Hold a ceramic wafer blade down on its steel seat, on a robot hand in ISO class 1 air. Distances run forward from the wrist axis and sideways from the centreline, and heights from the blade's top face. The blade is 100 mm wide and 2.5 mm thick, with 3.4 mm holes at 175 forward, ±27 and ±44 aside, over M3 threads in the seat. Blade and wafer tilt it with 0.7 N·m at rest. Beside the blade, the clamp also carries two plastic wafer guides, from 53 to 65 aside, each with M2 threads at 185 and 194 forward, 59 aside. The 300 mm wafer is centred at 350. A pusher tip, 7 mm in diameter, starts at 192.5 on the centreline and moves forward. Other parts pass 4.5 mm above the blade, and the hand's housing ends at 161. Two per robot, 800 a year.

Ceramic cracks under point loads, so one flat bar spreads all four screws' force across the blade. It is laser-cut from 3 mm stainless 304. That leaves 1.5 mm below the parts that pass over it, and countersunk screws keep it flush. An M3 head sinks 1.7 mm, so 1.3 mm of steel stays under its cone.

The front edge is an arc of 162 mm radius round the wafer's centre. It keeps 12 mm from the wafer's rim all along, and on the centreline it ends at 188 mm, 1 mm behind the pusher's tip.

Ears reach out to 65 mm on both sides and carry the guides on two M2 screws each. Blade and guides are thus held by the same piece. The rear edge lies at 166 mm, clear of the housing, with a notch 42 mm wide in its middle; 10 mm of bar remains in front of the notch to join the halves.

The model, in build123d:

```python
"""Fork clamp."""

import math
from functools import cache
from build123d import *

HAND = 350  # wrist to the wafer's centre
WAFER_R = 150  # SEMI M1 wafer, 300 mm
CLEARANCE = {2: 2.4, 2.5: 2.9, 3: 3.4, 4: 4.5, 5: 5.5, 6: 6.6, 8: 9}
SINK = 2.24  # ISO 10642 head, in diameters
ROOT = -0.5  # as a row's third number, asks profile() for a 0.5 mm fillet; no hole here has one


def both_y(*points):
    return [(x, s * y) for x, y in points for s in (1, -1)]


def above(z, points):
    """Places of holes and screws that enter from above."""
    return [Pos(x, y, z) for x, y in points]


HAND_HALF = 51
HAND_FRONT = 161
WINDOW_HALF = 22
FORK_SCREWS = both_y((175, 27), (175, 44))
BAR_T, BAR_BACK, BAR_EAR, BAR_ARC = 3, 166, (180, 65), 162
EAR_SCREWS = [(185, 59), (194, 59)]


def chamfered(rows):
    """The corners of a turned profile. A row is (r, z), or (r, z, chamfer); a negative chamfer is a fillet."""
    points = []
    for last, row, following in zip(rows[-1:] + rows[:-1], rows, rows[1:] + rows[:1]):
        if len(row) == 2:
            points.append(tuple(row))
            continue
        for other in (last, following):
            share = abs(row[2]) / math.dist(row[:2], other[:2])
            points.append((row[0] + (other[0] - row[0]) * share, row[1] + (other[1] - row[1]) * share))
    return points


def profile(rows):
    fillets = [row for row in rows if row[2:] == (ROOT,)]
    face = Face(Wire.make_polygon([(r, 0, z) for r, z in chamfered([row[:2] if row in fillets else row for row in rows])]))
    return face.fillet_2d(-ROOT, [face.vertices().sort_by_distance((r, 0, z))[0] for r, z, _ in fillets]) if fillets else face


def outline(rows):
    """A flat outline. A row is (x, y), or (x, y, radius)."""
    face = Face(Wire.make_polygon([row[:2] for row in rows]))
    for row in rows:
        if len(row) == 3:
            face = face.fillet_2d(row[2], [face.vertices().sort_by_distance(row[:2])[0]])
    return face if face.normal_at().Z > 0 else -face


def patch(x0, x1, y0, y1, radius=0):
    return outline([(x, y, radius) if radius else (x, y) for x, y in ((x0, y0), (x1, y0), (x1, y1), (x0, y1))])


def discs(*rounds):
    """Circles (centre, radius) joined into one sketch."""
    with BuildSketch() as joined:
        for centre, radius in rounds:
            with Locations(centre):
                Circle(radius)
    return joined.sketch


def raise_(sketch, z0, z1, mode=Mode.ADD):
    """Extrudes a plan between two heights."""
    extrude(sketch.moved(Pos(0, 0, z0)), amount=z1 - z0, dir=(0, 0, 1), mode=mode)


def sink(sketch, z0, z1):
    raise_(sketch, z0, z1, Mode.SUBTRACT)


def holes(places, rows):
    """A hole of this profile (r, depth) at each place."""
    rows = [(0, 0), *rows] + ([(0, rows[-1][1])] if rows[-1][0] else [])
    with Locations(*places):
        add(Solid.revolve(profile([(r, -depth) for r, depth in rows]), 360, Axis.Z), mode=Mode.SUBTRACT)


def countersunk(places, m, depth, under=0):
    holes(places, [(SINK * m / 2 + under, 0), (CLEARANCE[m] / 2, (SINK * m - CLEARANCE[m]) / 2 + under), (CLEARANCE[m] / 2, depth)])


@cache
def make_fork_clamp():
    ear_x, ear_y = BAR_EAR
    side = [(BAR_BACK, HAND_HALF, 1.5), (ear_x, HAND_HALF, 1.5), (ear_x, ear_y, 1.5), (HAND - WAFER_R + 1, ear_y)]
    with BuildPart() as bar:
        raise_(outline(side + [(row[0], -row[1], *row[2:]) for row in side[::-1]]), 0, BAR_T)
        sink(discs(((HAND, 0), BAR_ARC)), 0, BAR_T)
        sink(patch(HAND_FRONT, BAR_BACK + 12, -WINDOW_HALF + 1, WINDOW_HALF - 1, 3), 0, BAR_T)
        countersunk(above(BAR_T, FORK_SCREWS), 3, BAR_T)
        countersunk(above(BAR_T, both_y(*EAR_SCREWS)), 2, BAR_T)
    return bar.part


result = make_fork_clamp()
```
